- Coils of a small radial magnetic bearing, one set per pump, 1,000 a year.
- Core: eight poles at 45°, each 7 wide and 10 high. They are free for coils from radius 14.75 to 24.5.
- Neighbouring poles work in pairs, as four magnets; the gap to the journal is 0.25 mm.
- Duty: 2.5 N held without end when the pump lies on its side; 28 N at the supply's 1.5 A peak.
- Axial room beyond the core: 5 mm above, where a temperature sensor sits, and 6 mm below.
- The set is cast in epoxy inside a vacuum, so heat leaves only through resin and iron.

110 turns a pole settle both duties. At 1.5 A a pair pulls 35 N, and 0.4 A is enough for the lasting 2.5 N.

Wire of 0.335 mm has 0.088 mm² of copper, so 0.4 A means 4.5 A/mm², modest for a potted coil. The turns need 110 · 0.088 = 9.7 mm². I give each coil side 3 × 6.5 = 19.5 mm², half full, which winds without force and leaves room for varnish.

Each coil lies between radius 16.5 and 23. At the inner end, where the poles crowd together, neighbouring coils still clear each other by 0.6 mm.

The links between coils are laced into a ring at each end, 1.5 wide, out at radius 21 to 22.5, away from the journal. With them the winding stands 4.5 mm beyond the core, inside the room at both ends. Pairs are wound N S, S N, so each magnet closes its flux through its own two poles.

The part in build123d (millimetres):

```python
"""Lower bearing winding."""

from collections import namedtuple
from math import cos, radians, sin
from build123d import *

EDGE = 0.5
Core = namedtuple("Core", "z h d")
LOWER_BEARING = Core(74, 10, 61)
Slots = namedtuple("Slots", "count tooth inner outer end_turns")
POLES = Slots(8, 7, 16, 24.5, 3.5)
COIL_OUT = 23
LINK = 1.5
BEARING_BUILD = 3
BEARING_COIL_L = 6.5
LINK_R = COIL_OUT - EDGE


def polar(r, angle, z=0):
    return r * cos(radians(angle)), r * sin(radians(angle)), z


def side(angle, r, z):
    """A face that looks away from the pump's axis, with its y upward."""
    return Plane(polar(r, angle, z), x_dir=polar(1, angle + 90), z_dir=polar(1, angle))


core = LOWER_BEARING
build = BEARING_BUILD
length = BEARING_COIL_L

with BuildPart() as winding:
    with BuildSketch(*[side(360 * k / POLES.count, COIL_OUT, core.h / 2) for k in range(POLES.count)]):
        RectangleRounded(POLES.tooth + 2 * build, core.h + 2 * build, build)
        Rectangle(POLES.tooth, core.h, mode=Mode.SUBTRACT)
    extrude(amount=-length)
    with BuildSketch(Plane.XY.offset(EDGE - build)):
        Circle(LINK_R)
        Circle(LINK_R - LINK, mode=Mode.SUBTRACT)
    extrude(amount=-EDGE - LINK)
    mirror(about=Plane.XY.offset(core.h / 2))

result = winding.part
```
